This plate closes the right end of a 12 mm air cylinder bored in a guide rail, feeds it at up to 0.7 MPa and carries the stroke's stop. Datum: x 0 on the rail's end face, y from its middle, z from the machine's face.

- Rail: spigot 14.44 x 2.5 at z 8.5, sealed by a 12.5 x 1 O-ring; M3 threads at y ±9.5, z 4.5.
- Piston: its 9.6 mm end can reach x 3.1.
- Stop: M4 adjuster at y 12, z 18, with a nut 7 across flats and 2.4 thick. Its outer end moves between x 7.6 and 10.6. Blow: 340 N outward.
- A wiper guard's lip, 12.4 wide at z 17.35 to 17.75, can come 0.4 past x 0.
- Air: M5 from the -y side, and a second M5 port on the bore's axis.

Stay between z 0 and z 22, within 34 mm of width and 12 mm of length. Light weight matters. 2,000 a year.

Low mass and many small holes point to 6061-T6, milled from flat bar and anodised. At this volume a casting would still need nearly all the same machining.

The 8.5 mm thickness lets the M5 side port lie across the plate. At the adjuster it is thinned from outside to 4.3 mm. At the full thickness the nut would end at x 10.9, beyond the adjuster's outer end.

The 14.5 mm socket centres the plate on the spigot. A groove 0.75 mm deep in its floor squeezes the O-ring by a quarter. A recess to x 3.5 leaves the piston 0.4 mm, and a pocket 0.7 mm deep clears the lip. The underside is at z 0.5, so the plate never touches the machine.

The two screws sit low, so the blow pries the plate about its bottom edge. If full air pressure acts at the same moment, one screw may see about 1.7 kN, unless the spigot helps. A class 8.8 M3 holds about 2.9 kN, and this needs a test.

CAD program (FreeCAD, mm):

```python
"""Right end plate. x = 0 lies on the rail's end."""

import math
import FreeCAD as App
import Part
from FreeCAD import Vector

WIDTH = 31.5  # as wide as the rail's foot
EDGE = 0.3  # broken edges and lead-ins
SINK, SMALL_SINK = 0.2, 0.1  # countersinks of threads
PITCH = {2: 0.4, 2.5: 0.45, 3: 0.5, 4: 0.7, 5: 0.8, 6: 0.5}  # ISO metric coarse, except M6, which is fine
DRILL_POINT = 140
RAIL_H = 17
BORE_Z = 8.5
SPIGOT_L = 2.5
SCRAPER_T = 0.4
SCRAPER_GAP = 0.35
LIP_Z = RAIL_H + SCRAPER_GAP
PLATE_T, PLATE_BOTTOM, PLATE_TOP, PLATE_CHAMFER = 8.5, 0.5, 21.3, 0.5
LUG_T, LUG_Y, LUG_Z, LUG_CORNER, LUG_R = 4.3, 2, 12, 3.5, 1.5
ADJUSTER_Y = 12
ADJUSTER_Z = 18
ADJUSTER_M = 4
PORT_M, PORT_X, PORT_Z, PORT_THREAD, PORT_DRILL = 5, 4.8, 10, 4.2, 5.5  # M5 x 0.8 air ports
PASSAGE_D, PASSAGE_DEPTH, INLET_Y, INLET_DEPTH = 1.6, 12, -3.9, 5.1
SOCKET_D, RIM_D = 14.5, 11.9  # takes the rail's spigot; the O-ring lies between its wall and the rim
RECESS_D, RECESS_DEPTH = 10.2, 3.5  # takes the piston's collar
RING_DEPTH = 0.75
LIP_ROOM_L, LIP_ROOM_W, LIP_ROOM_DEPTH = 15, 1.5, 0.7  # for the wiper guard's lip, which can pass the rail's end
LIP_ROOM_Z = LIP_Z + SCRAPER_T / 2
PLATE_SCREW_Y, PLATE_SCREW_Z, PLATE_HEAD_D = 9.5, 4.5, 5.8
M3_CLEAR = 3.4
M3_SINK = 3.2
SIDES = (-1, 1)
X = Vector(1, 0, 0)


def outline(points):
    """A face through the points."""
    return Part.Face(Part.makePolygon([*points, points[0]]))


def symmetric(half):
    """The points of a right half, followed by those of its mirror image."""
    return [*half, *[(-y, z) for y, z in reversed(half)]]


def turned(points):
    """A solid of revolution about Z through (radius, z)."""
    profile = outline([Vector(r, 0, z) for r, z in points])
    return profile.revolve(Vector(0, 0, 0), Vector(0, 0, 1), 360)


def drilled(d, depth):
    """A blind hole down from z = 0, with the drill's point."""
    point = d / 2 / math.tan(math.radians(DRILL_POINT / 2))
    return turned([(0, 0), (0, -depth - point), (d / 2, -depth), (d / 2, 0)])


def tapped(m, thread, depth, sink=SINK):
    """A blind, countersunk thread down from z = 0."""
    core = (m - PITCH[m]) / 2
    point = core / math.tan(math.radians(DRILL_POINT / 2))
    return turned([(0, 0), (0, -depth - point), (core, -depth), (core, -thread), (m / 2, -thread), (m / 2, -sink), (m / 2 + sink, 0)])


def near_side(x, y, z):
    """A place on a face that looks toward -y."""
    return App.Placement(Vector(x, y, z), App.Rotation(Vector(0, 0, 1), Vector(0, -1, 0)))


def end_face(side, x, y=0, z=0):
    """A place on a face that looks toward one end."""
    return App.Placement(Vector(side * x, y, z), App.Rotation(Vector(0, 0, 1), Vector(side, 0, 0)))


def plate_corners():
    w, c = WIDTH / 2, PLATE_CHAMFER
    return symmetric([(w - EDGE, PLATE_BOTTOM), (w, PLATE_BOTTOM + EDGE), (w, PLATE_TOP - c), (w - c, PLATE_TOP)])


plate = outline([Vector(0, y, z) for y, z in plate_corners()]).extrude(X * PLATE_T)

# Room for the lock nut
room = Part.makeBox(PLATE_T, WIDTH - LUG_Y, 2 * PLATE_TOP - LUG_Z, Vector(LUG_T, LUG_Y, LUG_Z))
room = room.makeFillet(LUG_CORNER, [
    e for e in room.Edges
    if abs(e.CenterOfMass.y - LUG_Y) < 0.01 and abs(e.CenterOfMass.z - LUG_Z) < 0.01])
room = room.makeFillet(LUG_R, [e for e in room.Edges if e.CenterOfMass.x < LUG_T + 0.01])
plate = plate.cut(room)
plate = plate.cut(Part.makeCylinder(ADJUSTER_M / 2, PLATE_T + 2, Vector(-1, ADJUSTER_Y, ADJUSTER_Z), X))

# Socket for the rail's spigot, with the O-ring's groove and the recess for the piston in its floor
socket = turned([
    (0, 0), (SOCKET_D / 2 + EDGE, 0), (SOCKET_D / 2, EDGE), (SOCKET_D / 2, SPIGOT_L + RING_DEPTH), (RIM_D / 2, SPIGOT_L + RING_DEPTH),
    (RIM_D / 2, SPIGOT_L), (RECESS_D / 2, SPIGOT_L), (RECESS_D / 2, RECESS_DEPTH), (0, RECESS_DEPTH)])
plate = plate.cut(socket.transformed(end_face(1, 0, 0, BORE_Z).toMatrix()))

# Room for the wiper guard's lip
r = LIP_ROOM_W / 2
y = LIP_ROOM_L / 2 - r
low, high = LIP_ROOM_Z - r, LIP_ROOM_Z + r
slot = Part.Wire([
    Part.LineSegment(Vector(0, -y, low), Vector(0, y, low)).toShape(),
    Part.Arc(Vector(0, y, low), Vector(0, y + r, LIP_ROOM_Z), Vector(0, y, high)).toShape(),
    Part.LineSegment(Vector(0, y, high), Vector(0, -y, high)).toShape(),
    Part.Arc(Vector(0, -y, high), Vector(0, -y - r, LIP_ROOM_Z), Vector(0, -y, low)).toShape()])
plate = plate.cut(Part.Face(slot).extrude(X * LIP_ROOM_DEPTH))

for s in SIDES:
    y = s * PLATE_SCREW_Y
    plate = plate.cut(Part.makeCylinder(M3_CLEAR / 2, PLATE_T + 2, Vector(-1, y, PLATE_SCREW_Z), X))
    plate = plate.cut(Part.makeCylinder(PLATE_HEAD_D / 2, M3_SINK, Vector(PLATE_T - M3_SINK, y, PLATE_SCREW_Z), X))

# Side port, with a cross passage and an inlet to the bore
port = near_side(PORT_X, -WIDTH / 2, PORT_Z).toMatrix()
plate = plate.cut(tapped(PORT_M, PORT_THREAD, PORT_DRILL, SMALL_SINK).transformed(port))
plate = plate.cut(drilled(PASSAGE_D, PASSAGE_DEPTH).transformed(port))
plate = plate.cut(drilled(PASSAGE_D, INLET_DEPTH).transformed(end_face(-1, 0, INLET_Y, PORT_Z).toMatrix()))

# Axial port, straight into the bore
plate = plate.cut(Part.makeCylinder(PORT_M / 2, PLATE_T, Vector(1, 0, BORE_Z), X))
plate = plate.cut(Part.makeCone(PORT_M / 2 + SMALL_SINK, PORT_M / 2, SMALL_SINK, Vector(PLATE_T, 0, BORE_Z), -X))

result = plate.removeSplitter()
Part.show(result)
```
